A cutting gantry tows the end of a hall's overhead energy chain. We need the upright that carries the towing arm.

Heights are from the top of its foot plate, which has a 70 mm hole in the middle. The arm is an 80 mm square tube on the right-hand face, its axis at 1,828 mm. A 50 mm brace meets the same face at about 1,310 mm. The chain's end is 2,068 mm up and 750 mm out from the upright's axis, and drags along the rails with up to 300 N. Arm, boxes and cables add about 30 kg at 400 mm out.

A main switch sits on the rear face, screwed to a 6 mm plate that is welded there. Two of its 20 mm cable glands point forward on the upright's centreline, at 288 and 388 mm. One 12 mm cable must run protected from the foot to the lower gland, and from the upper one out at the top. 40 a year.

The chain pulls sideways well outside the upright, so it both bends and twists. A closed tube resists both and also hides the cable. I take 100 × 100 × 4 mm box section in S235, sawn to 1,888 mm and welded to the foot plate, arm, brace and switch plate.

Bending at the foot is 300 N × 2.07 m = 620 N m over 45 cm³, or 14 MPa. The twist of 225 N m adds 3 MPa of shear, and the hanging 30 kg another 2 to 3 MPa. Strength is ample, and the tube is stiff too: under the pull, the chain's end moves about 2 mm from the mast's bending and 1 mm from its twist.

The tube ends 20 mm above the arm, which leaves room for the weld, and stays open so that the cable can come out. Two 22 mm holes in the rear wall only, at 288 and 388 mm, let the switch's glands reach inside.

CAD program (CadQuery, mm):

```python
"""Mast, drawn lying down: x runs up from the foot plate's top, +y is the rear and -z the right-hand face."""

import cadquery as cq

DECK_Z = 1145
MAST = (100, 4)
MAST_TOP = 3060
MAST_FOOT = (180, 12)
MAST_PAD = (190, 15)
MAIN_SWITCH_AT = (40, 1510)
SWITCH_GLANDS = [(-MAIN_SWITCH_AT[0], z) for z in (-50, 50)]
SWITCH_GLAND_D = 20


def box_tube(width, height, wall, length):
    outer = cq.Workplane("YZ").rect(width, height).extrude(length).edges("|X").fillet(2 * wall)
    inner = (
        cq.Workplane("YZ")
        .rect(width - 2 * wall, height - 2 * wall)
        .extrude(length)
        .edges("|X")
        .fillet(wall)
    )
    return outer.cut(inner)


foot = DECK_Z + MAST_PAD[1] + MAST_FOOT[1]
gland_holes = (
    cq.Workplane("XZ")
    .pushPoints([(MAIN_SWITCH_AT[1] + z - foot, 0) for _, z in SWITCH_GLANDS])
    .circle((SWITCH_GLAND_D + 2) / 2)
    .extrude(-MAST[0])
)

result = box_tube(MAST[0], *MAST, MAST_TOP - foot).cut(gland_holes)
```
